A small robot car's wheel needs this rim between its drive shaft and a stretched rubber tyre, and a buyer must be able to pull it off and push it on by hand. Along the axle from the shaft's shoulder, the shaft offers 8 mm of 5.4 mm round with two flats 3.7 apart, and screw heads reach out to 3.9 mm at up to 25.1 mm radius. The tyre is 65 mm across and 26 wide, with a 47.8 mm bore 22.2 wide between two 51.3 mm rebates and four 2 mm notches across the bore, which is hollow but for a 2 mm bead at each end; its middle must lie 18 mm from the shoulder. The wheel carries 3 N and 80 N·mm at stall, indoors, and 100,000 are made yearly.

Hand fitting decides the socket. It is 3.61 mm across its flats, 0.09 tight on the shaft, but free on the round. Relieved corners let it spring, so it goes on with an estimated 50 N. Friction alone then holds it.

Injection-moulded ABS gives that spring and a clean visible face. The hub is 8.4 mm across and stands out 5.5 mm, which puts the rim 1.6 mm clear of the screw heads. A tapered hole runs on from the socket toward the closed cap and avoids a thick core.

The tyre sits on a 49 mm seat between lips of 52.5 mm, so it is stretched by 1.2 mm. Four ribs, 2 mm wide and 0.8 high, enter its notches and carry the torque.

Five tapered spokes join hub and barrel. Their backs are hollow, leaving walls of about 1.5 mm. Two places stay about 3.4 mm thick and cool more slowly: the spokes' outer ends, where they meet the barrel, and the wall round the tapered hole behind the cap. The face may sink there, and longer packing can't be relied on, as the 1.5 mm walls that feed these places freeze first. The first parts must be looked at there. If sinks show, the hollows must run on through the ledge behind the spokes to 23 mm radius, which leaves 1.5 mm of barrel, and the cap must shrink from 9.5 to 6.5 mm across, which leaves about 1.9 mm round the hole.

The part in CadQuery (millimetres):

```python
"""Rim. Z is the axle, from the rim's inner face outward; the hub's end, at z = -5.5, meets the shaft's shoulder."""

import math
import cadquery as cq

LEAD_IN = 0.3
HUB_GRIP = 0.09
SOCKET_PLAY, SOCKET_RELIEF, SOCKET_RELIEF_AT = 0.1, 0.6, (1.3, 1.85)  # free round ends and relieved corners let a socket spring
SHAFT_D = 5.4
SHAFT_FLAT = 3.7
SHAFT_FLAT_L = 8
RIM_D, RIM_W, RIM_LIP, RIM_WALL = 52.5, 25, 1.4, 1.5
SEAT_D = 49
RIBS, RIB_W, RIB_H = 4, 2, 0.8  # across the seat; they key the tyre's beads
LEDGE_D, SHELF_D, SHELF_DEPTH = 43, 49.2, 0.5
SPOKES, SPOKE_TIP, SPOKE_VALLEY, SPOKE_BACK, SPOKE_FACE = 5, 5.8, 12, 18, 22.5
DISH_D, DISH_Z, HUB_CAP_D, DIMPLE_R, DIMPLE_D = 17.5, 18, 9.5, 16.5, 1.8
HUB_D, HUB_OUT = 8.4, 5.5  # the hub sets the rim 1.6 clear of the motor screws


def polar(radius, angle):
    return radius * math.cos(angle), radius * math.sin(angle)


def flatted(d, across):
    """A circle with two flats, which face +X and -X."""
    return cq.Sketch().circle(d / 2).rect(across, 2 * d, mode="i")


def shaft_socket(grip):
    """The opening for the TT wheel shaft, so much narrower than its flats."""
    return (
        flatted(SHAFT_D + SOCKET_PLAY, SHAFT_FLAT - grip)
        .rarray(*[2 * v for v in SOCKET_RELIEF_AT], 2, 2)
        .circle(SOCKET_RELIEF)
        .reset()
        .clean()
    )


def spoke_star(inset=0):
    """Five tapered spokes that run into the rim's wall, with round valleys between them."""
    step, reach = 2 * math.pi / SPOKES, SEAT_D / 2 - RIM_WALL / 2 - 1.7 * inset
    tip = math.asin((SPOKE_TIP / 2 - inset / 2) / reach)
    valley = SPOKE_VALLEY - 1.3 * inset
    corners = [polar(r, math.pi / 2 + k * step + a) for k in range(SPOKES) for r, a in ((reach, -tip), (reach, tip), (valley, step / 2))]
    valleys = cq.selectors.BoxSelector((-SPOKE_VALLEY - 1, -SPOKE_VALLEY - 1, -1), (SPOKE_VALLEY + 1, SPOKE_VALLEY + 1, 1))
    return cq.Sketch().polygon([*corners, corners[0]]).vertices(valleys).fillet(2.5 + inset).reset()


bore, ledge_z, dish_back = SEAT_D / 2 - RIM_WALL, SPOKE_BACK - RIM_WALL, DISH_Z - RIM_WALL

spokes = cq.Workplane("XY", origin=(0, 0, SPOKE_BACK)).placeSketch(spoke_star()).extrude(SPOKE_FACE - SPOKE_BACK, taper=3)
hollow_backs = (
    cq.Workplane("XY", origin=(0, 0, SPOKE_BACK))
    .placeSketch(spoke_star(RIM_WALL))
    .extrude(SPOKE_FACE - SPOKE_BACK - RIM_WALL, taper=3)
)

# a lip at each end keeps the tyre on its seat
barrel_profile = (
    cq.Sketch()
    .polygon([
        (bore + 0.3, 0), (RIM_D / 2, 0), (RIM_D / 2, RIM_LIP), (SEAT_D / 2, RIM_LIP), (SEAT_D / 2, RIM_W - RIM_LIP), (RIM_D / 2, RIM_W - RIM_LIP),
        (RIM_D / 2, RIM_W), (SHELF_D / 2 + SHELF_DEPTH, RIM_W), (SHELF_D / 2, RIM_W - SHELF_DEPTH), (bore + 0.6, RIM_W - SHELF_DEPTH), (bore + 0.1, RIM_W - RIM_LIP),
        (bore, SPOKE_BACK), (LEDGE_D / 2, SPOKE_BACK), (LEDGE_D / 2, ledge_z), (bore, ledge_z), (bore + 0.3, 0),
    ])
    .vertices("<Y or >Y")
    .fillet(0.6)
    .reset()
)
barrel = cq.Workplane("XZ").placeSketch(barrel_profile).revolve(360, (0, 0, 0), (0, 1, 0))

ribs = (
    cq.Workplane("XY", origin=(0, 0, RIM_LIP))
    .polarArray(SEAT_D / 2, 0, 360, RIBS)
    .rect(2 * RIB_H, RIB_W)
    .extrude(RIM_W - 2 * RIM_LIP)
)

# hub, and the back of the sunk centre
hub = (
    cq.Workplane("XZ")
    .polyline([(0, -HUB_OUT), (HUB_D / 2, -HUB_OUT), (HUB_D / 2 + 0.3, dish_back), (DISH_D / 2 + 0.3, dish_back), (DISH_D / 2 + 1.4, SPOKE_FACE - 1), (0, SPOKE_FACE - 1)])
    .close()
    .revolve(360, (0, 0, 0), (0, 1, 0))
)

# sunk ring round the closed cap
dish = (
    cq.Workplane("XZ")
    .polyline([
        (HUB_CAP_D / 2 + 0.2, DISH_Z), (DISH_D / 2 - 1, DISH_Z), (DISH_D / 2, SPOKE_FACE), (0, SPOKE_FACE), (0, SPOKE_FACE - 0.5),
        (HUB_CAP_D / 2 - 0.5, SPOKE_FACE - 0.5), (HUB_CAP_D / 2, SPOKE_FACE - 1),
    ])
    .close()
    .revolve(360, (0, 0, 0), (0, 1, 0))
)

dimple = cq.Solid.makeCone(DIMPLE_D / 2 - 0.3, DIMPLE_D / 2, 0.4, pnt=cq.Vector(0, 0, -0.4))
dimples = (
    cq.Workplane("XY", origin=(0, 0, SPOKE_FACE))
    .polarArray(DIMPLE_R, 90, 360, SPOKES)
    .eachpoint(lambda loc: dimple.moved(loc), True)
)

# for the TT wheel shaft
socket = cq.Workplane("XY", origin=(0, 0, -HUB_OUT)).placeSketch(shaft_socket(HUB_GRIP)).extrude(SHAFT_FLAT_L + 0.5)
lead_in = (
    cq.Workplane("XY", origin=(0, 0, -HUB_OUT))
    .placeSketch(flatted(SHAFT_D + SOCKET_PLAY + 2 * LEAD_IN, SHAFT_FLAT + 2 * LEAD_IN))
    .extrude(3 * LEAD_IN, taper=30)
)
core = cq.Solid.makeCone(1.75, 1.45, HUB_OUT + SPOKE_FACE - 2.2, pnt=cq.Vector(0, 0, -HUB_OUT))  # core up to the cap

result = (
    spokes.cut(hollow_backs)
    .union(barrel)
    .union(ribs)
    .union(hub)
    .cut(dish)
    .cut(dimples)
    .cut(socket)
    .cut(lead_in)
    .cut(core)
)
```
